- Flanged running wheel for a 20 t rail cart; 480 a year.
- Track: 24 kg/m rail, gauge 1435 mm. The wheels' middle planes are 1490 mm apart.
- Rolling diameter 350 mm, fixed by the cart's gearing and deck height.
- Load 74 kN; driving torque up to 1300 N m a wheel.
- Shaft: 75 mm seat with a 20 × 12 × 100 key. A shoulder and a spacer hold the hub 58 mm each side of the middle plane. The shaft has R1.5 fillets at both ends of the seat.
- Bearing housings face it 62 mm each side of that plane. Each has a dust lip 10 mm long round the hub, 137 mm inside and 149 mm outside.
- The frame's slot for the wheel is 124 mm wide.
- Dusty track; all wheels of a cart must have one diameter.

The rail contact needs steel that is hard well below the surface, so I choose 42CrMo4, quenched and tempered right through to about 350 HB. Sand casting gives the dished shape at 480 a year, and the running faces are machined.

The wheel is 110 mm wide, 7 mm clear of the slot each side. The flange stands 15 mm above the tread on the inner side. The rim is 33 mm thick at its outer edge and thickens toward the 30 mm web, which also gives the mould its draft.

The hub is 116 mm long and about 130 mm across at its ends, so the housings' lips fit round it. Its bore has 2 mm chamfers to clear the shaft's fillets. At 1300 N m the key carries 1300/0.0375 = 35 kN.

Twelve 9 mm holes in the web take the screws that hold the wheel down while it is turned. Bore, tread and flange are ground in one holding after hardening, so they run true and the diameters match.

The model, in build123d:

```python
"""Wheel."""

import math
from functools import cache
from build123d import *

TREAD_R = 175
FLANGE_R = 190
SIDES = (1, -1)
RIM_HALF, HUB_HALF, HUB_R, WHEEL_WEB, WHEEL_BORE = 55, 58, 65, 30, 75
FLANGE_ROOT, FLANGE_TIP, RIM_IN_R, RIM_BACK_R = -32, -38, 142, 153
WEB_HOLE_D, WEB_HOLE_R, WEB_HOLES = 9, 95, 12  # clamp the wheel while it is machined; the housings hide them
HUB_CHAMFER = 2
WHEEL_KEY = (20, 12, 100, 7.5)
CAST_STOCK = 3


def outline(*points, plane=Plane.XY, rounds=None):
    """A closed outline; rounds maps a corner's number to its radius."""
    with BuildSketch(plane) as sketch:
        Polygon(*points, align=None)
        for k, radius in (rounds or {}).items():
            fillet(sketch.vertices().sort_by_distance((*points[k], 0))[0], radius)
    return sketch.sketch


def half_section(*points, rounds=None):
    """The (r, z) outline of a round piece."""
    return outline(*points, plane=Plane.XZ, rounds=rounds)


def discs(d, centres, z=0):
    with BuildSketch(Plane.XY.offset(z)) as sketch:
        with Locations(*centres):
            Circle(d / 2)
    return sketch.sketch


def ring(r, count, start=0):
    """Centres evenly spaced on a circle."""
    return [(r * math.cos(a), r * math.sin(a)) for a in (math.radians(start + 360 * k / count) for k in range(count))]


def keyway_top(key, bore):
    return bore / 2 - key[3] + key[1] + 0.4


def keyed_bore(key, bore, z, play=0):
    with BuildSketch(Plane.XY.offset(z)) as sketch:
        Circle(bore / 2)
        Rectangle(keyway_top(key, bore), key[0] + play, align=(Align.MIN, Align.CENTER))
    return sketch.sketch


def wheel_dish(side):
    """The cast hollow between hub and rim: the outer one (1), or the one behind the flange (-1)."""
    rim, web, over = RIM_IN_R if side > 0 else RIM_BACK_R, WHEEL_WEB / 2, HUB_HALF + 2 * CAST_STOCK
    slope = (rim - 134) / (RIM_HALF - web)
    points = (HUB_R - 1, over), (HUB_R + 7, web), (134, web), (134 + slope * (over - web), over)
    return half_section(*((r, side * z) for r, z in points), rounds={1: 16, 2: 16})


def tread_profile():
    """Tread and flange, from the outer face back; the flange suits a gauge of 1435 on 24 kg/m rail."""
    return half_section((100, RIM_HALF), (TREAD_R - 2, RIM_HALF), (TREAD_R, RIM_HALF - 2), (TREAD_R, FLANGE_ROOT), (FLANGE_R, FLANGE_TIP),
                        (FLANGE_R, 2 - RIM_HALF), (FLANGE_R - 2, -RIM_HALF), (100, -RIM_HALF), rounds={3: 6, 4: 6})


@cache
def make_wheel():
    r, c = WHEEL_BORE / 2, HUB_CHAMFER
    with BuildPart() as wheel:
        revolve(tread_profile(), Axis.Z)
        revolve(half_section((r + c, HUB_HALF), (100, HUB_HALF), (100, -HUB_HALF), (r + c, -HUB_HALF), (r, c - HUB_HALF), (r, HUB_HALF - c)), Axis.Z)
        for side in SIDES:
            revolve(wheel_dish(side), Axis.Z, mode=Mode.SUBTRACT)
        extrude(keyed_bore(WHEEL_KEY, WHEEL_BORE, -HUB_HALF), 2 * HUB_HALF, mode=Mode.SUBTRACT)
        extrude(discs(WEB_HOLE_D, ring(WEB_HOLE_R, WEB_HOLES)), HUB_HALF, both=True, mode=Mode.SUBTRACT)
    return wheel.part


result = make_wheel()
```
